- Compound gear between the third and the last of four equal 11:25 stages of a toy gearbox. Module 0.4, 20 degrees, shafts 7.2 mm apart.
- Turns freely on a fixed 1.5 mm steel pin at about 410 rpm, greased.
- Datum: rear face of the front plate, distances measured backward.
- Drives a 25-tooth wheel, profile shift -0.3, from 0.25 to 4.75 mm.
- Driven by an 11-tooth pinion, shift +0.3, from 5.0 to 7.9 mm. Behind that pinion is its own wheel, which this gear must not overlap.
- The next gear on the same pin ends at 7.8 mm.
- Case walls lie 5.8 mm from the pin's axis.
- Load on the driven wheel's teeth: 15.4 N at stall, about 26 N in a short jam.
- 100,000 a year.

The neighbours fix the order along the pin: an 11-tooth pinion in front and a 25-tooth wheel behind it. I make the pinion 5.05 mm long, which covers the full 4.5 mm face it drives, and the wheel 2.4 mm wide. With a 0.15 mm thrust ring the gear is 7.6 mm long, so 0.2 mm of float remains.

The pinion is the critical end. In a jam, 26 / (4.5 x 0.4 x 0.26) = 56 MPa, which acetal stands only for a short time. A shift of +0.3 nearly avoids undercut and thickens its roots; the wheel takes -0.3 to match its driver. The 1.6 mm bore leaves 1.0 mm of wall under the pinion's teeth.

Acetal is injection moulded, and runs on steel without a bush. Three gates spaced round the wheel fill it evenly. Their scars lie in wells 0.4 mm deep, outside the 3.2 mm thrust ring, so they never rub.

The part in CadQuery (millimetres):

```python
"""Third gear. z = 0 is its rear end, 7.7 mm behind the front plate when the float is shared equally; z points forward."""

from math import acos, cos, pi, radians, sin, tan
import cadquery as cq

FINE_MODULE, PINION_TEETH, WHEEL_TEETH, SHIFT, FINE_BACKLASH = 0.4, 11, 25, 0.3, 0.08
PINION_TIP, PINION_ROOT, WHEEL_TIP, WHEEL_ROOT = 2.7, 1.8, 5.3, 4.4
PINION_FOOT = 1.25
WHEEL_FOOT = 1.4
FINE_RUN = 0.1  # play of the reducer's bearings
GEAR_PIN_D = 1.5
GEAR_BORE = GEAR_PIN_D + FINE_RUN
THRUST_D = 3.2
THRUST_H = 0.15
GATE_R, GATE_WELL_D, GATE_WELL = 2.9, 1.8, 0.4  # the gates' scars lie in wells, clear of the running faces
THIRD_WHEEL, THIRD_PINION = 2.4, 5.05


def polar(r, angle):
    return r * cos(angle), r * sin(angle)


def flank(module, teeth, tip, root, backlash, shift=0, foot=1):
    """Radius and half angle along a 20 degree involute flank, from root to tip."""
    pressure = radians(20)
    base = module * teeth / 2 * cos(pressure)
    at_base = (pi / 2 + 2 * shift * tan(pressure) - backlash / 2 / module) / teeth + tan(pressure) - pressure
    start = max(base, root + 0.05)
    points = [(r, at_base - tan(acos(base / r)) + acos(base / r)) for r in (start, (start + tip) / 2, tip)]
    return [(root, foot * points[0][1]), *points]


def toothed(points, teeth, z=0):
    """A wheel's outline from one flank; the first tooth lies on +X."""
    (root, foot), step = points[0], 2 * pi / teeth
    outline = cq.Workplane("XY", origin=(0, 0, z)).moveTo(*polar(root, -foot))
    for middle in (k * step for k in range(teeth)):
        rise, fall = ([polar(r, middle + hand * half) for r, half in points] for hand in (-1, 1))
        outline = (
            outline.lineTo(*rise[1])
            .threePointArc(rise[2], rise[3])
            .lineTo(*fall[3])
            .threePointArc(fall[2], fall[1])
            .lineTo(*fall[0])
            .lineTo(*polar(root, middle + step - foot))
        )
    return outline.close()


def pinion(z=0):
    return toothed(flank(FINE_MODULE, PINION_TEETH, PINION_TIP, PINION_ROOT, FINE_BACKLASH, SHIFT, PINION_FOOT), PINION_TEETH, z)


def wheel(z=0):
    return toothed(flank(FINE_MODULE, WHEEL_TEETH, WHEEL_TIP, WHEEL_ROOT, FINE_BACKLASH, -SHIFT, WHEEL_FOOT), WHEEL_TEETH, z)


wheel_w = THIRD_WHEEL
pinion_w = THIRD_PINION

gates = (
    cq.Workplane("XY", origin=(0, 0, THRUST_H))
    .polarArray(GATE_R, 0, 360, 3)
    .circle(GATE_WELL_D / 2)
    .extrude(GATE_WELL, taper=10)
)

gear = (
    cq.Workplane("XY")
    .circle(THRUST_D / 2)
    .extrude(THRUST_H)
    .union(wheel(THRUST_H).extrude(wheel_w))
    .union(pinion(THRUST_H + wheel_w).extrude(pinion_w))
    .faces("<Z")
    .workplane()
    .hole(GEAR_BORE)
)
gear = gear.faces("<Z").edges(cq.selectors.RadiusNthSelector(0)).chamfer(0.2)

result = gear.cut(gates)
```
